A clockwise drone propeller blade is moulded in two shots. This is the buried first shot. Datum: the pivot axis at mid-root, X toward the tip, Z up.

- Finished root: 54 mm disc, 14 mm thick, 16.2 mm bore. A friction washer, 50 mm outside and 16.3 mm inside, covers each face.
- Finished airfoil, leading edge (Y, Z) to trailing edge (Y, Z), and thickness:
  - X 12: (−22, 0) to (22, 0), 13 mm
  - X 60: (−29, 5) to (38, −9), 12.5 mm
  - X 150: (−34, 10) to (65, −24), 11 mm
  - X 300: (−30, 7) to (59, −16), 8.5 mm
  - X 480: (−23, 5) to (40, −5), 5 mm
  - tip at X 668
- The second shot packs well up to 4.5 mm a side.
- The second mould must hold the core without marking the visible airfoil.
- The two shots share a pull of 7 kN at the pivot.
- 12,000 a year.

The core exists to split a 13 mm section. Cooling time grows with thickness squared, so a solid neck would take nearly seven times as long as 5 mm and tend to void. I mould it in PA6-GF30, the same nylon as the skin, so that the two can fuse.

The tongue follows the blade's twist, 5 mm thick at the neck and 1.6 mm at X 480. That leaves up to about 4 mm of skin on each face. Beyond X 480 the blade is about 5 mm thick or less and is left as solid skin.

The root disc is 46 mm across and 5.4 mm thick, which leaves 4 mm at its rim and 4.3 mm above and below. Four 3 mm feet on a 34 mm circle stand the full 14 mm high. The second mould clamps on them, and the friction washers hide their ends.

The feet hold only the root: with them alone, the tongue would stand free for over 460 mm beyond them. Just 0.1 bar more melt pressure on one face would bend its last 180 mm by over 20 mm, and the skin at its end is only 1.7 mm, so the tongue would lie against the mould and show on the airfoil. So the second mould also has facing pairs of 4 mm pins that grip the tongue, at most 80 mm apart up to X 300 and 45 mm apart from there to its end, and that draw back flush while the melt can still close over them. As far as X 390 they stand in two rows, one near each edge: about a single row, 0.1 bar on half the width would still twist an edge against the mould. Trial mouldings must show that the pins leave no mark and, sawn across, that the tongue stays central.

Six 5 mm holes along the tongue let the second shot key through. A small pad at the back of the root takes the gate.

The part in FreeCAD (millimetres):

```python
"""CW blade core."""

import FreeCAD as App
import Part
from FreeCAD import Vector
import math

LEAD_IN = 0.5
BLADE_ROOT_T = 14
BLADE_HOLE = 16.2
BLADE_WRAP, BLADE_DRAFT = 150, 0.2
BLADE_ROWS = [(12, 22, 0, -22, 0, 13, 0, 0), (32, 25, 0, -26, -1, 13, 0.5, 0.2), (60, 29, 5, -38, -9, 12.5, 3, 0.55), (100, 33, 9, -56, -19, 12, 4, 0.85),
              (150, 34, 10, -65, -24, 11, 5, 0.85), (220, 33, 9, -66, -22, 10, 5, 0.85), (300, 30, 7, -59, -16, 8.5, 4.5, 0.85), (390, 27, 6, -49, -9, 7, 3.5, 0.85),
              (480, 23, 5, -40, -5, 5, 3, 0.8), (560, 18, 4, -33, -3, 3.6, 2, 0.7), (610, 14, 4, -29, -2, 3, 1.5, 0.6), (640, 10, 2, -28, -3, 2.6, 1, 0.5),
              (656, 2, -5, -30, -9, 2.6, 1, 0.5), (668, -12, -17, -34, -19, 2.6, 0.5, 0.4)]  # stiff enough in twist not to flutter under 2900 rpm
CORE_ROWS = [(0.08, 0.92, 5), (0.06, 0.92, 5), (0.05, 0.88, 4.8), (0.03, 0.82, 4.4), (0.03, 0.78, 3.6), (0.03, 0.74, 3), (0.04, 0.66, 2.4), (0.08, 0.56, 2), (0.2, 0.4, 1.6)]
CORE_ROOT_D, CORE_ROOT_T, CORE_KEY_D, CORE_KEYS = 46, 5.4, 5, [(row, 0.34) for row in range(2, 8)]
CORE_FOOT_D, CORE_FOOT_PCD, CORE_FEET, CORE_PAD_D = 3, 34, 4, 4  # the second mould clamps the core by feet that the friction washers cover, and its tongue by pins that draw back
Z = Vector(0, 0, 1)


def sin(degrees):
    return math.sin(math.radians(degrees))


def cos(degrees):
    return math.cos(math.radians(degrees))


def section(points):
    """Half a round piece as (radius, z) or (radius, z, chamfer), for revolving about Z."""
    spots, cut = [Vector(p[0], 0, p[1]) for p in points], []
    for k, p in enumerate(points):
        near = (spots[k - 1], spots[(k + 1) % len(spots)])
        cut += [spots[k] + (q - spots[k]).normalize() * p[2] for q in near] if len(p) > 2 else [spots[k]]
    return Part.Face(Part.makePolygon(cut + [cut[0]]))


def blade_point(row, along):
    """A point of a blade's section: along runs from the leading edge (0) to the trailing edge (1)."""
    x, y0, z0, y1, z1, _, camber, _ = row
    return Vector(x, y0 + (y1 - y0) * along, z0 + (z1 - z0) * along + 4 * camber * along * (1 - along))


def blade_section(row, core):
    """One curve round the leading edge, closed by the blunt trailing edge."""
    turns, points = range(-BLADE_WRAP, BLADE_WRAP + 1, 30), []
    start, end, thick = core
    for t in turns:
        along = (1 - cos(t)) / (1 - cos(BLADE_WRAP))
        points.append(blade_point(row, start + (end - start) * along) + Vector(0, 0, thick / 2 * sin(t)))
    curve = Part.BSplineCurve()
    curve.interpolate(Points=points, Parameters=[float(t) for t in turns])
    return Part.Wire([curve.toShape(), Part.makeLine(points[-1], points[0])])


def through_hole(d, point):
    return Part.makeCylinder(d / 2, 2 * BLADE_ROOT_T, point - Z * BLADE_ROOT_T)


def with_root(skin, d, thick):
    profile = section([(0, -thick / 2), (d / 2 - BLADE_DRAFT, -thick / 2, LEAD_IN), (d / 2, 0), (d / 2 - BLADE_DRAFT, thick / 2, LEAD_IN), (0, thick / 2)])
    root = profile.rotated(Vector(), Z, 90).revolve(Vector(), Z, 360)  # the seam lies clear of the tongue and the gate's pad
    return skin.fuse(root).removeSplitter().cut(through_hole(BLADE_HOLE, Vector()))


def make_ccw_blade_core():
    tongue = Part.makeLoft([blade_section(row, core) for row, core in zip(BLADE_ROWS, CORE_ROWS)], True, True)
    core = with_root(tongue, CORE_ROOT_D, CORE_ROOT_T)
    added = []
    for k in range(CORE_FEET):
        angle = (180 + 360 * k) / CORE_FEET
        foot = Vector(CORE_FOOT_PCD / 2 * cos(angle), CORE_FOOT_PCD / 2 * sin(angle), -BLADE_ROOT_T / 2)
        added.append(Part.makeCylinder(CORE_FOOT_D / 2, BLADE_ROOT_T, foot))
    added.append(Part.makeCylinder(CORE_PAD_D / 2, CORE_PAD_D, Vector(-CORE_ROOT_D / 2 - LEAD_IN, 0, 0), Vector(1, 0, 0)))  # the gate's pad
    core = core.fuse(added).removeSplitter()
    return core.cut([through_hole(CORE_KEY_D, blade_point(BLADE_ROWS[row], along)) for row, along in CORE_KEYS])


result = make_ccw_blade_core().mirror(Vector(), Vector(0, 1, 0))
Part.show(result)
```
